The plus pole of an AA cell, a pip 5.1 mm across, presses on this contact with 5.8 N and passes up to 1.7 A. The contact also fastens a 0.3 mm brass strip to the 1.1 mm polypropylene end wall of the battery holder, through 2.9 mm holes in both. Inside, it may take about 1 mm of the cell's length; outside, it must stay within a recess 6.6 mm wide and 0.5 mm deep. Cells are pushed in from above, so the pip slides sideways over the contact each time, and it must neither catch nor crack the wall when it is set. Just above the strip, the holder's wall has a ramp that stands 0.9 mm proud and leads the pip in. Each holder has two, so 40,000 a year.

One piece can be both contact and fastener: a rivet cold-headed from C260 brass, nickel-plated for a clean contact.

The head is 6 mm across and 0.9 mm high. It is coned down to a 2.9 mm flat, so a pip coming from above leaves the ramp clear of the 0.45 mm step that the strip and the head's rim make, rides up the slope and ends on the flat.

A solid shank would need a heavy blow to set, and polypropylene would give way under it. The 2.8 mm shank is therefore hollow, with a 2.3 mm bore. Its 0.25 mm wall rolls over under a light force, to a rim 4.2 mm across and 0.35 mm high. The rim grips 1.4 mm of strip and wall together and stays 0.15 mm below the holder's outer face.

The part in FreeCAD (millimetres):

```python
"""Contact rivet. A tubular rivet through strip and wall; its 0.25 wall rolls over under a force that the PP bears."""

import FreeCAD as App
import Part
from FreeCAD import Vector

STRIP_T = 0.3
RIVET_WALL = 1.1
CONTACT_D, CONTACT_TIP_D, CONTACT_H, CONTACT_EDGE = 6, 2.9, 0.9, 0.15
CONTACT_SHANK, CONTACT_BORE, CONTACT_ROLL = 2.8, 2.3, (4.2, 0.35)


def turned(points, rounds=()):
    """A half section in the XZ plane, with some square corners rounded: (index, radius)."""
    corners = [Vector(r, 0, z) for r, z in points]
    radii = dict(rounds)
    edges = []
    last = corners[-1]
    for i, corner in enumerate(corners):
        if i in radii:
            radius = radii[i]
            before = (corners[i - 1] - corner).normalize() * radius
            after = (corners[i + 1] - corner).normalize() * radius
            centre = corner + before + after
            middle = centre + (corner - centre).normalize() * radius
            edges.append(Part.LineSegment(last, corner + before).toShape())
            edges.append(Part.Arc(corner + before, middle, corner + after).toShape())
            last = corner + after
        else:
            edges.append(Part.LineSegment(last, corner).toShape())
            last = corner
    return Part.Face(Part.Wire(edges))


def contact_head():
    """The plus contact's coned head as (r, z); z = 0 is its underside."""
    return [(0, -CONTACT_H), (CONTACT_TIP_D / 2, -CONTACT_H), (CONTACT_D / 2, -CONTACT_EDGE), (CONTACT_D / 2, 0), (CONTACT_SHANK / 2, 0)]


made_end = contact_head()
bore = CONTACT_BORE
grip = STRIP_T + RIVET_WALL
roll = CONTACT_ROLL

(tail, floor), (across, high), k = made_end[-1], roll, len(made_end)
section = [*made_end, (tail, grip), (across / 2, grip), (across / 2, grip + high), (bore / 2, grip + high), (bore / 2, floor), (0, floor)]
rivet = turned(section, [(k + 2, 0.8 * high), (k + 3, 0.8 * high)]).revolve(Vector(0, 0, 0), Vector(0, 0, 1), 360)

result = rivet
Part.show(result)
```
